Please design the inner floor tine of a loader grapple bucket. It slides under brush and logs on the ground, carries them, and must keep them from sliding off forwards.

Take x forward from the heel and z up from the ground. Two 100 mm square beams cross the tine, both turned 14° so that the back leans forward. The lower beam's centre is at (66, 110), with 8 mm outside corner radii; the tine must be welded round it. The upper beam's centre is at (171, 529), and the tine ends square under it. A 6 mm tie, 150 mm long, is welded to each flank, sloping from (661, 77) up to (808, 108).

The tip should end near x = 880, about 140 mm above the ground. Its share of the rated load is 1,120 N downward at the tip, with a factor of 1.5 on yield. We need 4,000 a year, for wet, stony ground.

The tine is one L-shaped piece of 8 mm S355, laser cut, so floor and back need no joint between them. The outline needs no tooling.

The floor leg is 107 mm deep and the back leg 100 mm. The notch for the lower beam is open to the rear and 101.2 mm high, which gives a rolled tube 0.6 mm of play above and below. Its R7 corners clear the beam's 8 mm radii.

The weakest place is the notch's upper front corner. A slanted knee with two 45 mm radii leaves about 60 mm of plate there: 1,120 × 730 / (8 × 60² / 6) = 170 MPa, a factor of 2 on 355 MPa, without counting the beam's help.

The underside is flat and then turns up at R140, so the nose rides over the ground. Four steps on top of the nose, each with a 7 mm face toward the back, stop a log from sliding off.

CAD program (CadQuery, mm):

```python
"""Tine, drawn lying flat: x is forward from the heel, y is the brief's z, and the program's z runs through the plate from its middle."""

from math import cos, radians, sin
import cadquery as cq

PLATE = 8
TUBE_FIT = 1.2
HEEL_X, HEEL_Z, LEAN = 98, 50, 14
TINE_H, KNEE_X, KNEE_V, KNEE_R = 107, 238, 198, 45
NOSE_X, NOSE_R, TIP_X, TIP_R = 657, 140, 890, 4
STEPS, STEP_X, STEP_PITCH, STEP_RISE, STEP_LEAN, STEP_SLOPE = 4, 640, 58, 7, 2, 2
TIP_Z = TINE_H + STEPS * (STEP_RISE + STEP_SLOPE)
BEAM = 100
NOTCH_R = 7
LOW_V = 24
TOP_V = 456


def polar(centre, r, angle):
    return centre[0] + r * cos(radians(angle)), centre[1] + r * sin(radians(angle))


def back(u, v):
    """x and z of a place on the leaning back."""
    return polar(polar((0, HEEL_Z), u, -LEAN), v, 90 - LEAN)


def outline_plate(*corners):
    """A polygonal plate; a third number rounds its corner."""
    shape = cq.Workplane("XY").polyline([c[:2] for c in corners]).close().extrude(PLATE / 2, both=True)
    for x, y, r in [c for c in corners if len(c) == 3]:
        shape = shape.edges(cq.selectors.NearestToPointSelector((x, y, 0))).fillet(r)
    return shape


def tine_plate(top_v):
    steps = []
    for i in range(STEPS):
        x, z = STEP_X + i * STEP_PITCH, TINE_H + i * (STEP_RISE + STEP_SLOPE)
        steps += [(x, z), (x + STEP_LEAN, z + STEP_RISE)]
    return outline_plate(back(0, 0), (HEEL_X, 0), (NOSE_X, 0, NOSE_R), (TIP_X, TIP_Z, TIP_R), *steps[::-1],
                         (KNEE_X, TINE_H, KNEE_R), (*back(BEAM, KNEE_V), KNEE_R), back(BEAM, top_v), back(0, top_v))


notch = (
    cq.Workplane("XY")
    .box(2 * BEAM, BEAM + TUBE_FIT, 2 * PLATE)
    .edges("|Z")
    .fillet(NOTCH_R)
    .rotate((0, 0, 0), (0, 0, 1), -LEAN)
    .translate((*back(0, LOW_V + BEAM / 2), 0))
)

result = tine_plate(TOP_V).cut(notch)
```
